This piece carries a cleaner's nozzle 8 mm rearward and back. In mm from the tool's rear (x), axis (y) and mid-height (z), the frame has its floor and lid at z = ±4.1, a front stop at x = 90, and, in a 1 mm deep hollow in the floor, a ramp, whose square end at x = 51 spans y = −3.5 to −3.0, that must make one click per push. The slider drives a 17-tooth, module 0.5 pinion at (61, −14.5), and carries a toothed roller of 2.4 bore at (82.6, −3.95) that may turn only counter-clockwise. A 4 mm spring on y = 5.2 pushes it forward from x = 60 to 88. The nozzle's 7 mm wide bore starts at x = 100; its side windows, x = 109.2 to 117.5, pull with up to 115 N. A 2.6 mm spring and a latching plunger sit inside from x = 121. Tape 3.4 wide passes on both sides. Build 100,000 a year.

Rack, springs and latches in one sliding piece point to acetal, moulded with one side core for the front spring's well.

A 1.9 mm plate under the tape carries the rack and the roller's post. A blade on the axis keeps clean and used tape apart, and a shield keeps the return spring off the tape. That spring sits on a 1.8 mm rod.

The click arm is 21 mm long and 2.1 mm thick. The ramp bends it 1.75 mm, a strain of 1.5 × 2.1 × 1.75 / 21² = 1.25%, before its nib drops. A thin claw, 0.8 mm thick, bars the roller from turning back.

Two 8 mm clips hold the nozzle. They point rearward, so a pull presses on their ends and spreads them instead of drawing them in. Each bears on 0.7 × 1.5 mm, so 115 N makes 55 MPa. That is high for a snap and must be tested.

CAD program (FreeCAD, mm):

```python
"""Slider. Carries rack, click arm, moving metering post and spring rod; its nose sits in the nozzle's tail and houses the head spring"""

from math import pi, radians, tan
import FreeCAD as App
import Part
from FreeCAD import Vector

HALF = 8.5
DRAFT = 0.6
PLAY = 0.1
PAST = 15  # the open rooms of hollow pieces run so far past their mouths
STROKE = 8
HEAD_STROKE = 1.5
BORE_START = 91.3
TONGUE_L = 0.8
CASE_END = BORE_START - PLAY
NOZZLE_START = CASE_END + TONGUE_L + STROKE
NOZZLE_STEP = 144
MOUTH_FLAT = 2.7
BORE_R = 4.4
BORE_FLAT = 3.5
TIP_SNAP = 167
CLIP_X, CLIP_L, CLIP_HEEL, CLIP_H, CLIP_CATCH, CLIP_GAP = 109.5, 8, 1, 1.5, 0.7, 0.3  # the slider's two clips in the tail
WELL_FLOOR, WELL_END, WELL_W, WELL_HALF = 121, 141, 2.75, 2.45  # the head spring's well in the slider
LATCH_X = 135
LATCH_L = 2
CASE = 5.2
PLATE = 1.1
FLOOR, DECK = PLATE - CASE, -2.1  # the slider runs between these levels, under the tape
TAKE_UP = (61, -14.5)
POST_D = 2.2
ROLLER_R = 2.3
ROLLER_RIM = 2.8
ROLLER_DEPTH = 0.35
TAPE_T = 0.1
RUN = 1.6
LANE = 0.4
WRAP = ROLLER_R + TAPE_T / 2
MOVING_POST = (82.6, -RUN - WRAP)
MODULE, TEETH, BACKLASH, RACK_TEETH = 0.5, 17, 0.1, 9
PITCH_R = MODULE * TEETH / 2
RACK_Y, RACK_END, RACK_FRONT, RACK_BACK = TAKE_UP[1] + PITCH_R, 57, 83.5, -6.8
FLANGE = 1.9
SLIDER_BACK, STEM, BLADE_START, BLADE_T, CHECK_T, CHECK_H = 79.5, 4.4, 91, 1.8, 0.8, 1.6
CLICK_Y = -2.2
CLICK_L = 21
CLICK_T = 2.1
NIB_L = 1.6
NIB_W = 0.9
TRACK_DEPTH = 1
NIB = (SLIDER_BACK - CLICK_L, CLICK_Y - NIB_W / 2)  # the corner of its square face that leads the way back
SPRING_Y, SEAT_T, LUG_T, ROD_D = 5.2, 2.2, 2, 1.8
RETURN_SPRING = {"wire": 0.5, "outer": 4, "active_coils": 30, "free_length": 42, "fitted_length": 28}  # 6.9 to 10.9 N
LUG = CASE_END - PLATE - PLAY - LUG_T
SPRING_SEAT = LUG - RETURN_SPRING["fitted_length"]


def rise(run):
    return run * tan(radians(DRAFT))


def face(points):
    return Part.Face(Part.makePolygon([*points, points[0]]))


def prism(plan, z, height):
    """An upright prism: plan lists the (x, y) of its corners."""
    return face([Vector(x, y, z) for x, y in plan]).extrude(Vector(0, 0, height))


def block(x0, x1, y0, y1, z0, z1, taper=0):
    """A block that stands on z0 and narrows toward z1."""
    height = abs(z1 - z0)
    if not taper:
        return Part.makeBox(x1 - x0, y1 - y0, height, Vector(x0, y0, min(z0, z1)))
    a, b, inset = (x1 - x0) / 2, (y1 - y0) / 2, height * tan(radians(taper))
    wedge = Part.makeWedge(-a, 0, -b, inset - b, inset - a, a, height, b, b - inset, a - inset)
    turn = App.Rotation(Vector(1, 0, 0), 90 if z1 > z0 else -90)
    wedge.Placement = App.Placement(Vector((x0 + x1) / 2, (y0 + y1) / 2, z0), turn)
    return wedge


def post(at, d, z0, z1):
    """A drafted round post, d across at z0."""
    return Part.makeCone(d / 2, d / 2 - rise(z1 - z0), z1 - z0, Vector(*at, z0))


def rod(x0, x1, y, d):
    return Part.makeCylinder(d / 2, x1 - x0, Vector(x0, y, 0), Vector(1, 0, 0))


def duct(x0, x1, wide, high):
    """A room along x that opens from x0 toward x1."""
    ends = []
    for x in (x0, x1):
        y, z = wide / 2 + rise(x - x0), high / 2 + rise(x - x0)
        ends.append(Part.makePolygon([Vector(x, -y, -z), Vector(x, y, -z), Vector(x, y, z), Vector(x, -y, z), Vector(x, -y, -z)]))
    return Part.makeLoft(ends, True, True)


def barrel(profile, plan):
    """A round bar along x with two flats: profile lists (x, radius), plan lists (x, half-width)."""
    section = [(profile[0][0], 0), (profile[-1][0], 0), *profile[::-1]]
    bar = face([Vector(x, y, 0) for x, y in section]).revolve(Vector(0, 0, 0), Vector(1, 0, 0), 360)
    flats = prism([(x, -y) for x, y in plan] + plan[::-1], -HALF - 1, 2 * (HALF + 1))
    return bar.common(flats)


def spring_well():
    return duct(WELL_FLOOR, WELL_END + PAST, WELL_W, WELL_W)


def drafted_wall(x0, x1, y, z0, z1, r):
    """A drafted block from -y to y with upright corners rounded to r at z0."""
    height, inset = z1 - z0, rise(z1 - z0)
    along = face([
        Vector(x0, r - y, z0), Vector(x1, r - y, z0), Vector(x1 - inset, r - y, z1), Vector(x0 + inset, r - y, z1),
    ]).extrude(Vector(0, 2 * (y - r), 0))
    across = face([
        Vector(x0 + r, -y, z0), Vector(x0 + r, y, z0), Vector(x0 + r, y - inset, z1), Vector(x0 + r, inset - y, z1),
    ]).extrude(Vector(x1 - x0 - 2 * r, 0, 0))
    corners = []
    for angle, cx, cy in ((0, x1 - r, y - r), (90, x0 + r, y - r), (180, x0 + r, r - y), (270, x1 - r, r - y)):
        centre = Vector(cx, cy, z0)
        corner = Part.makeCone(r, r - inset, height, centre, Vector(0, 0, 1), 90)
        corner.rotate(centre, Vector(0, 0, 1), angle)
        corners.append(corner)
    return along.fuse([across, *corners]).removeSplitter()


def check_window(top):
    return block(MOVING_POST[0] - 0.2, BLADE_START, -RUN - 0.2, 0.2, FLOOR, top)


def nozzle_bore(play=0):
    """From the rear, as far as the step on which the tip snaps."""
    ends = (NOZZLE_START - PAST, TIP_SNAP)
    wide = [(x, BORE_FLAT - play + rise(NOZZLE_START - x)) for x in (ends[0], NOZZLE_STEP)]
    slim = [(x, MOUTH_FLAT + rise(TIP_SNAP - x)) for x in (NOZZLE_STEP + 4, ends[1])]
    return barrel([(x, BORE_R - play + rise(TIP_SNAP - x)) for x in ends], wide + slim)


low, top, lug_y, flat = FLOOR + PLAY, -FLOOR - PLAY, SPRING_Y + RETURN_SPRING["outer"] / 2 - 0.3, BORE_FLAT - PLAY
pitch, shield, window, heel = pi * MODULE, RUN + LANE, LATCH_X - LATCH_L - HEAD_STROKE - 0.5, CLIP_X - CLIP_HEEL

# nose, cut to the nozzle's bore
part = (
    block(NOZZLE_START, WELL_END, -flat, flat, DECK, low)
    .fuse(block(NOZZLE_START, window, -BLADE_T / 2, BLADE_T / 2, DECK, CASE, DRAFT))
    .common(nozzle_bore(PLAY))
)
well_wall = drafted_wall(WELL_FLOOR - 1, WELL_END, WELL_HALF, DECK, WELL_HALF, 0.5)
part = (
    part.fuse(well_wall)
    .cut(spring_well())
    .cut(block(window, LATCH_X + CLIP_GAP + 3 * PLAY, -1.3, 1.3, 0, CASE))
)

# two clips point back into the tail's windows; a pull on the nozzle spreads them, until their heels bear in its bore
clip = prism(
    [(CLIP_X, flat - 0.5), (CLIP_X + CLIP_L, flat - 0.5), (CLIP_X + CLIP_L, flat - 0.2), (CLIP_X, flat + CLIP_CATCH)],
    DECK,
    -CLIP_H,
)
part = part.fuse(clip).fuse(clip.mirror(Vector(0, 0, 0), Vector(0, 1, 0)))
for y0, y1, y2 in ((1.1, 2.1, STEM), (-1.1, -2.1, -STEM)):
    part = part.cut(block(heel, CLIP_X + CLIP_L, *sorted((y0, y1)), FLOOR, DECK))
    part = part.cut(block(heel - 1, heel, *sorted((y0, y2)), FLOOR, DECK))


# plate, rack and click arm
def half(y):
    return pitch / 4 - BACKLASH / 4 + y * tan(radians(20))


rack = [
    (TAKE_UP[0] + (k - 1.5) * pitch + side * half(y), RACK_Y + y)
    for k in range(RACK_TEETH)
    for side, y in ((-1, 1.25 * MODULE), (-1, -MODULE), (1, -MODULE), (1, 1.25 * MODULE))
]
plate = prism(
    [
        (RACK_END, RACK_BACK), (RACK_END, RACK_Y + 1.25 * MODULE), *rack, (RACK_FRONT, RACK_Y + 1.25 * MODULE),
        (RACK_FRONT, RACK_BACK), (LUG, -STEM), (NOZZLE_START, -STEM), (NOZZLE_START, STEM), (LUG + LUG_T, STEM),
        (LUG + LUG_T, lug_y), (SLIDER_BACK, lug_y), (SLIDER_BACK, RACK_BACK),
    ],
    low,
    DECK - low,
)
click_arm = block(SLIDER_BACK - CLICK_L - NIB_L, SLIDER_BACK, CLICK_Y - CLICK_T / 2, CLICK_Y + CLICK_T / 2, low, DECK)
part = (
    part.fuse(plate.fuse(click_arm))
    .cut(check_window(DECK))
    .cut(block(SLIDER_BACK, LUG, shield + 1, lug_y, FLOOR, DECK))
)
nib = prism([(0, 0), (0, NIB_W), (-0.5, NIB_W), (-NIB_L, 0)], low, -TRACK_DEPTH)
part = part.fuse(nib.translated(Vector(*NIB, 0)))

# the blade and a low wall keep clean and used tape apart; the shield keeps the return spring off the tape, and slides under the lid
part = part.fuse(block(BLADE_START, NOZZLE_START + 1, -BLADE_T / 2, BLADE_T / 2, DECK, top, DRAFT))
part = part.fuse(block(SLIDER_BACK, BLADE_START + 1, 0.3, RUN - LANE, DECK, FLANGE - PLAY, DRAFT))
for z in (low, top):
    part = part.fuse(block(SPRING_SEAT - SEAT_T, LUG + LUG_T, shield, shield + 1, DECK, z, DRAFT))
part = (
    part.fuse(block(LUG, LUG + LUG_T, shield, lug_y, DECK, top, DRAFT))
    .fuse(rod(SPRING_SEAT - SEAT_T - 1, LUG + 1, SPRING_Y, ROD_D))
    .fuse(post(MOVING_POST, POST_D, DECK, top))
)

# the check claw lets the roller turn with the feed only: when the tape ends, it cannot slide back, and holds the nozzle in
x, tip = MOVING_POST[0] + 0.03, MOVING_POST[1] + ROLLER_RIM - ROLLER_DEPTH - PLAY
claw = prism(
    [(x, tip), (x + 1.5, -PLAY - CHECK_T), (BLADE_START + 1, -PLAY - CHECK_T), (BLADE_START + 1, -PLAY), (x, -PLAY)],
    FLANGE,
    CHECK_H,
)

result = part.fuse(claw).removeSplitter()
Part.show(result)
```
